- Bearing for one half of a cage that swings open under a floating drone, in sea water.
- The hinge shaft is an anodised aluminium tube of 18 mm, which turns by 60 degrees a few times a flight.
- Datum: the inner face of a 12 mm thick aluminium hanger with a 22 mm bore. The hanger stands still.
- Beyond the hanger, 73 mm from the datum, is the face of a flat rib that is fixed to the shaft and turns with it. Each half has such a bearing at both ends, and the two together must hold it fore and aft.
- Load across the shaft: 60 N standing on land, 180 N in a hard landing.
- No grease, no upkeep; sand may get in.
- Forty a year.

Acetal runs on anodised aluminium in water without grease, so the sleeve is turned from it.

The first 12 mm are 22.08 mm across and press into the hanger's 22 mm bore, behind a short lead-in. There the load passes: 180 N over 12 x 18.3 mm is 0.8 MPa, which is little for acetal. The bore is 18.3 mm; the 0.3 mm of play allows for the press fit and for fine sand.

The same piece also keeps the cage half in place lengthwise. Past the hanger it steps up to 24 mm, and that shoulder rests on the hanger's far face. From there it runs on to 72.7 mm, 0.3 mm short of the turning rib. With one at each end, the half can shift by 0.6 mm in all, and no separate collars are needed on the shaft.

The model, in build123d:

```python
"""Hinge sleeve."""

from build123d import *

CLAMP_T = 12
HANGER_X = 60
TUBE_D = 18
INNER_RIB_X = 127
SLEEVE_D = 22
SLEEVE_SHOULDER_D = 24
SLEEVE_L = INNER_RIB_X - 0.3 - (HANGER_X - CLAMP_T / 2)
SLEEVE_BORE = TUBE_D + 0.3
SLEEVE = [(SLEEVE_D / 2 - 0.5, 0), (SLEEVE_D / 2 + 0.04, 0.8), (SLEEVE_D / 2 + 0.04, CLAMP_T), (SLEEVE_SHOULDER_D / 2, CLAMP_T), (SLEEVE_SHOULDER_D / 2, SLEEVE_L)]
profile = [(SLEEVE_BORE / 2, 0), *SLEEVE, (SLEEVE_BORE / 2, SLEEVE_L)]

with BuildPart() as p:
    with BuildSketch(Plane.XZ):
        Polygon(*profile, align=None)
    revolve()

result = p.part
```
